This part holds a small linear actuator's works on its circuit board. Datum: board top, front edge, under the screw; X rearwards, Y towards the motor, Z up, mm.

Screw axis Z 2.85: journal 1.45 at X -0.75 to 0.3; ball bearing 1 x 3 x 1 from X 18.9, thrust 6 N both ways. Motor can 5.5 x 12, 1.3 g, from X 0.2, axis Y 5.15, Z 3.3; its gear centres matter. Slider, 3.5 long: middle travels X 2.5 to 16, then stops within 0.5. It has runners 3.88 wide and 0.8 high on the board, tails 1.7 rearwards, a body 3.1 wide up to Z 1.75 and 2.7 from there to Z 4.1, a neck 1.0 thick, and a tab from Z 4.9.

Board holes, 1.0: (0.9, -3.1), (19, -3.1), (0.9, 8.55), (9.6, 8.55), (19.95, 0.4); slot 1.0 x 1.3 at (1.3, 4.2). Gears turn ahead of X -0.6. Drops of 1.5 m; 50,000 a year.

One piece should set both axes, so I mould it in PA6, cored from below, with slides for the screw's holes.

A tunnel 4.8 high covers the slider. Its channel is 4.0 wide for the lowest 0.9 and 3.3 above, so ledges hold the runners down with 0.1 of play. An outer ledge keeps the wall at 0.55 there, but on the motor's side only about 0.33 is left beside the two windows and at the rear end; these spots are short and fill from the thicker wall above. The roof slot, 17.7 x 1.2, stops the slider 0.35 past each end.

The bearing drops into a pocket 3.05 wide, open at the top, between walls that take thrust. The journal runs in a 1.5 hole.

Two hoops, 1.5 wide and 0.5 thick, grip the can by 0.08. Their centre is shifted 0.04 towards the tunnel, so only the free leg springs and the gear centres stay. Windows below let the core out and adhesive in.

Pegs of 0.95 locate the frame; four bosses with 0.65 pilots take screws from below.

The model, in CadQuery:

```python
"""Frame. Origin: under the screw's axis, on the board's front edge."""

import cadquery as cq
from math import asin, cos, degrees, radians, sqrt, tan

BOARD_W = 19
FRAME_SCREW_D = 0.8
FRAME_SCREW_PITCH = 0.2
NEAR_BOSS_Y, FAR_BOSS_Y, FRONT_BOSS_X = 3.75, 15.4, 0.9
FRAME_SCREWS = [(FRONT_BOSS_X, NEAR_BOSS_Y), (19, NEAR_BOSS_Y), (FRONT_BOSS_X, FAR_BOSS_Y), (9.6, FAR_BOSS_Y)]
PEG_HOLE = (19.95, 7.25)
PEG_SLOT = (1.3, 11.05)
MODULE = 0.22
SHIFT = 0.25
GEAR_TEETH, PINION_TEETH = 30, 16
CENTRES = MODULE * ((GEAR_TEETH + PINION_TEETH) / 2 + 2 * SHIFT)
SCREW_Y, SCREW_Z, MOTOR_Z = 6.85, 2.85, 3.3
MESH_ANGLE = degrees(asin((MOTOR_Z - SCREW_Z) / CENTRES))
MOTOR_OFFSET = CENTRES * cos(radians(MESH_ANGLE))
MOTOR_X = 0.2
MOTOR_D = 5.5
MOTOR_L = 12
WALL, DRAFT, SHUT_OFF = 0.6, 1, 3
FRAME_X0, FRAME_X1, TUNNEL_W, TUNNEL_H, EDGE_R = -0.2, 20.5, 4.5, 4.8, 0.2
ROOM_W, ROOF_T, ROOM_R = 3.3, 0.5, 0.2
LEDGE_W, LEDGE_H = 0.3, 1.3
GUIDE_W, GUIDE_H = 4, 0.9  # the slider's runners lie between the board and the ledges
PEG_D, PEG_L, PEG_LEAD_IN = 0.95, 0.7, 0.3
SLOT_X0, SLOT_W = FRAME_X0 + WALL, 1.2
SLOT_L = 17.7
BOSS_D, BASE_H, BOSS_BLEND = 2.3, 2, 0.6
PILOT_D, LIP_H, CORING_W = 0.65, 1.1, 1.1
HOOP_XS, HOOP_W, HOOP_BLEND, HOOP_FLARE = (3, 8.1), 1.5, 0.5, 0.6
HOOP_T = 0.5
BRIDGE_W, BRIDGE_RISE, BRIDGE_LEAN, BRIDGE_R = 2.3, 0.6, 12, 0.6
HOOP_GRIP = 0.08  # the hoops spring open by this much and press the can into its bed
SEAT_R, HOOP_R = MOTOR_D / 2, (MOTOR_D - HOOP_GRIP) / 2
HOOP_Y = MOTOR_OFFSET - HOOP_GRIP / 2  # only the free legs give way, so the tunnel's side keeps the gears' centres
BED_END = FRAME_SCREWS[3][0] + BOSS_D / 2
DIMPLE, DIMPLE_D, DIMPLE_DEPTH = (12.5, -1.2), 0.8, 0.05
BEARING_D = 3
BEARING_W = 1
BEARING_X = FRAME_X1 - WALL - BEARING_W
POCKET_PLAY, POCKET_LEAD_IN = 0.05, 0.1
REAR_HOLE_D = 1.9
JOURNAL_HOLE_D = 1.5
JOURNAL_LEAD_IN = 0.2
GUIDE_SIDE_PLAY = 0.12
RUNNER_W = 0.8
TAIL_L = 1.7
RUNNERS_W = GUIDE_W - GUIDE_SIDE_PLAY
SLOT_MID = SLOT_X0 + SLOT_L / 2


def lean(height, angle=DRAFT):
    return height * tan(radians(angle))


def trapezoid(width, height, angle):
    """Corners of a trapezoid that stands on the origin, its sides leaning in by the angle."""
    top = width / 2 - lean(height, angle)
    return [(-width / 2, 0), (width / 2, 0), (top, height), (-top, height)]


def motor_cylinder(radius, start, length):
    """A cylinder on the motor's axis."""
    return cq.Workplane("YZ", origin=(start, MOTOR_OFFSET, MOTOR_Z)).circle(radius).extrude(length)


def tunnel_room():
    """The slider's way, open towards the board, with the guide for its runners."""
    height = TUNNEL_H - ROOF_T
    room = (
        cq.Workplane("XY", origin=(SLOT_MID, 0, 0))
        .rect(SLOT_L + 2 * lean(height, DRAFT / 2), ROOM_W + 2 * lean(height, DRAFT / 2))
        .extrude(height, taper=DRAFT / 2)
        .faces(">Z").edges("|X").fillet(ROOM_R)
    )
    # the guide runs on under the bearing, on both sides of a pier that carries the rear peg
    end, pier = SLOT_X0 + SLOT_L + TAIL_L + ROOM_R, PEG_HOLE[0] - WALL
    start = SLOT_X0 - lean(height, DRAFT / 2)
    guide = (
        cq.Workplane("XY")
        .box(end - start, GUIDE_W, GUIDE_H, centered=(False, True, False))
        .translate((start, 0, 0))
    )
    pier_block = (
        cq.Workplane("XY")
        .box(TAIL_L, RUNNERS_W - 2 * RUNNER_W - ROOM_R, GUIDE_H, centered=(False, True, False))
        .edges("|Z").fillet(ROOM_R)
        .translate((pier, 0, 0))
    )
    return room.union(guide.cut(pier_block))


def hoop_arch(x, width, radius, bridge_w):
    """An arch over the motor, with a raised bridge that lets it spring."""
    start, foot = x - width / 2, radius + lean(MOTOR_Z)
    height = radius + BRIDGE_RISE
    bridge = (
        cq.Workplane("YZ", origin=(start, HOOP_Y, MOTOR_Z))
        .polyline(trapezoid(bridge_w + 2 * lean(height, BRIDGE_LEAN), height, BRIDGE_LEAN)).close()
        .extrude(width)
    )
    return (
        cq.Workplane("YZ", origin=(start, HOOP_Y, 0))
        .moveTo(-foot, 0)
        .lineTo(foot, 0)
        .lineTo(radius, MOTOR_Z)
        .threePointArc((0, MOTOR_Z + radius), (-radius, MOTOR_Z))
        .close()
        .extrude(width)
        .union(bridge)
        .edges("|X").edges(">>Z").fillet(min(BRIDGE_R, bridge_w / 5))
    )


def hoop_room(x):
    """The room under one hoop, down through a window in the motor's bed."""
    height = MOTOR_Z + HOOP_R + BRIDGE_RISE
    window = (
        cq.Workplane("XZ", origin=(x, 0, 0))
        .polyline(trapezoid(HOOP_W + 2 * lean(height + WALL, SHUT_OFF), height + WALL, SHUT_OFF)).close()
        .extrude(-BOARD_W)
    )
    return hoop_arch(x, 2 * HOOP_W, HOOP_R, BRIDGE_W - 1.8 * HOOP_T).intersect(window)


def hoop_flare(x):
    """Blends both sides of a hoop into the tunnel's wall."""
    width, depth, height = HOOP_W + 2 * HOOP_FLARE, HOOP_FLARE + 2 * EDGE_R, TUNNEL_H - BASE_H
    plane = cq.Workplane("XY", origin=(x, TUNNEL_W / 2 + HOOP_FLARE, BASE_H))
    rounds = plane.pushPoints([(-width / 2, 0), (width / 2, 0)]).circle(HOOP_FLARE).extrude(height)
    return (
        plane.center(0, -depth / 2).rect(width, depth).extrude(height)
        .cut(rounds)
        .cut(motor_cylinder(SEAT_R + HOOP_GRIP / 2, x - 2 * HOOP_W, 4 * HOOP_W))
    )


def bed_room(y, start, end):
    """Cores out a thick corner of the motor's bed, from below."""
    return (
        cq.Workplane("YZ", origin=(start, y + CORING_W / 2, 0))
        .polyline(trapezoid(CORING_W, BASE_H - WALL, SHUT_OFF)).close()
        .extrude(end - start)
        .cut(motor_cylinder(SEAT_R + WALL, start - WALL, end - start + 2 * WALL))
    )


CORINGS = [(GUIDE_W / 2 + WALL, HOOP_XS[0], BED_END - WALL), (HOOP_Y + HOOP_R - CORING_W, *HOOP_XS)]


def pilot_room():
    """A screw's pilot hole, with a lead-in one pitch deep."""
    return (
        cq.Workplane("XZ")
        .polyline([
            (0, 0),
            (FRAME_SCREW_D / 2, 0),
            (PILOT_D / 2, FRAME_SCREW_PITCH),
            (PILOT_D / 2, BASE_H),
            (0, BASE_H),
        ])
        .close()
        .revolve(360, (0, 0, 0), (0, 1, 0))
    )


def screw_rooms():
    """The lead screw's holes through the front and the rear wall, each with a lead-in."""
    rooms = []
    for d, x, way in ((JOURNAL_HOLE_D, FRAME_X0 - lean(TUNNEL_H), 1), (REAR_HOLE_D, FRAME_X1 + lean(TUNNEL_H), -1)):
        length = abs(SLOT_MID - x)
        rooms.append(
            cq.Workplane("XZ", origin=(x, 0, SCREW_Z))
            .polyline([
                (0, 0),
                (0, d / 2 + lean(JOURNAL_LEAD_IN, 30)),
                (way * JOURNAL_LEAD_IN, d / 2),
                (way * length, d / 2),
                (way * length, 0),
            ])
            .close()
            .revolve(360, (0, 0, 0), (1, 0, 0))
        )
    return rooms


bosses = [(x, y - SCREW_Y) for x, y in FRAME_SCREWS]
boss_r = BOSS_D / 2

# tunnel
outline = (
    cq.Sketch()
    .rect(FRAME_X1 - FRAME_X0 + 2 * lean(TUNNEL_H), TUNNEL_W + 2 * lean(TUNNEL_H))
    .vertices()
    .fillet(2 * EDGE_R)
)
frame = (
    cq.Workplane("XY", origin=((FRAME_X0 + FRAME_X1) / 2, 0, 0))
    .placeSketch(outline)
    .extrude(TUNNEL_H, taper=DRAFT)
    .faces(">Z").edges().fillet(EDGE_R)
)

# ledges along the foot
ledge_l = bosses[1][0] + BOSS_D / 3 - bosses[0][0]
ledges = (
    cq.Workplane("XY", origin=(bosses[0][0] + ledge_l / 2, 0, 0))
    .rect(ledge_l, TUNNEL_W + 2 * LEDGE_W)
    .extrude(LEDGE_H, taper=DRAFT)
)
frame = frame.union(ledges)

# motor bed, and screw bosses that blend into the tunnel
(front_x, near_y), (rear_x, _), (_, far_y), (mid_x, _) = bosses
bed = (
    cq.Workplane("XY")
    .moveTo(FRAME_X0, 0)
    .lineTo(BED_END, 0)
    .lineTo(BED_END, far_y)
    .threePointArc((mid_x, far_y + boss_r), (mid_x - boss_r, far_y))
    .lineTo(front_x + boss_r, far_y)
    .threePointArc(
        (front_x, far_y + boss_r),
        (FRAME_X0, far_y - sqrt(boss_r**2 - (front_x - FRAME_X0) ** 2)),
    )
    .close()
    .extrude(BASE_H, taper=DRAFT)
)
side_y = -TUNNEL_W / 2
near_bosses = (
    cq.Workplane("XY")
    .moveTo(front_x - boss_r, side_y + LEDGE_W)
    .lineTo(front_x - boss_r, near_y)
    .threePointArc((front_x, near_y - boss_r), (front_x + boss_r, near_y))
    .lineTo(front_x + boss_r, side_y - BOSS_BLEND)
    .tangentArcPoint((BOSS_BLEND, BOSS_BLEND))
    .lineTo(rear_x - boss_r - BOSS_BLEND, side_y)
    .tangentArcPoint((BOSS_BLEND, -BOSS_BLEND))
    .lineTo(rear_x - boss_r, near_y)
    .threePointArc((rear_x, near_y - boss_r), (rear_x + boss_r, near_y))
    .lineTo(rear_x + boss_r, side_y + LEDGE_W)
    .close()
    .extrude(BASE_H, taper=DRAFT)
)
frame = frame.union(bed).union(near_bosses)

# two pegs set the frame on the board
peg = (
    cq.Workplane("XZ")
    .polyline([
        (0, 0),
        (PEG_D / 2, 0),
        (PEG_D / 2, PEG_LEAD_IN - PEG_L),
        (PEG_D / 2 - lean(PEG_LEAD_IN, 30), -PEG_L),
        (0, -PEG_L),
    ])
    .close()
    .revolve(360, (0, 0, 0), (0, 1, 0))
)
for x, y in (PEG_HOLE, PEG_SLOT):
    frame = frame.union(peg.translate((x, y - SCREW_Y, 0)))

# the motor's seat, up to a lip at the front
frame = frame.cut(motor_cylinder(SEAT_R, MOTOR_X, MOTOR_L))
frame = frame.cut(motor_cylinder(MOTOR_Z - LIP_H, MOTOR_X, -2 * WALL))

# hoops
for x in HOOP_XS:
    shoulder = (
        cq.Workplane("XY")
        .box(HOOP_W, MOTOR_OFFSET, WALL, centered=(True, False, False))
        .translate((x, ROOM_W / 2, TUNNEL_H - WALL))
    )
    hoop = (
        hoop_arch(x, HOOP_W, HOOP_R + HOOP_T, BRIDGE_W)
        .union(shoulder)
        .edges("|X")
        .edges(cq.selectors.NearestToPointSelector((x, TUNNEL_W / 2, TUNNEL_H)))
        .fillet(HOOP_BLEND)
    )
    frame = frame.union(hoop).union(hoop_flare(x)).cut(hoop_room(x))
for coring in CORINGS:
    frame = frame.cut(bed_room(*coring))

# slider's way and slot
frame = frame.cut(tunnel_room())
frame = frame.cut(cq.Workplane("XY", origin=(SLOT_MID, 0, TUNNEL_H)).box(SLOT_L, SLOT_W, 2 * WALL))

# bearing pocket: the ring drops onto a half-round seat, between two walls that take its thrust
pocket_r = (BEARING_D + POCKET_PLAY) / 2
pocket = (
    cq.Workplane("YZ", origin=(BEARING_X - POCKET_PLAY / 2, 0, SCREW_Z))
    .moveTo(-pocket_r, 0)
    .threePointArc((0, -pocket_r), (pocket_r, 0))
    .lineTo(pocket_r, TUNNEL_H)
    .lineTo(-pocket_r, TUNNEL_H)
    .close()
    .extrude(BEARING_W + POCKET_PLAY)
)
frame = (
    frame.cut(pocket)
    .edges("|Y")
    .edges(cq.selectors.BoxSelector(
        (BEARING_X - POCKET_LEAD_IN, -pocket_r, TUNNEL_H - POCKET_LEAD_IN),
        (BEARING_X + BEARING_W + POCKET_LEAD_IN, pocket_r, TUNNEL_H + POCKET_LEAD_IN),
    ))
    .chamfer(POCKET_LEAD_IN)
)

# the screw's holes in the end walls
for room in screw_rooms():
    frame = frame.cut(room)
for x, y in bosses:
    frame = frame.cut(pilot_room().translate((x, y, 0)))
frame = frame.cut(
    cq.Workplane("XY", origin=(*DIMPLE, TUNNEL_H)).circle(DIMPLE_D / 2).extrude(-DIMPLE_DEPTH)
)

result = frame
```
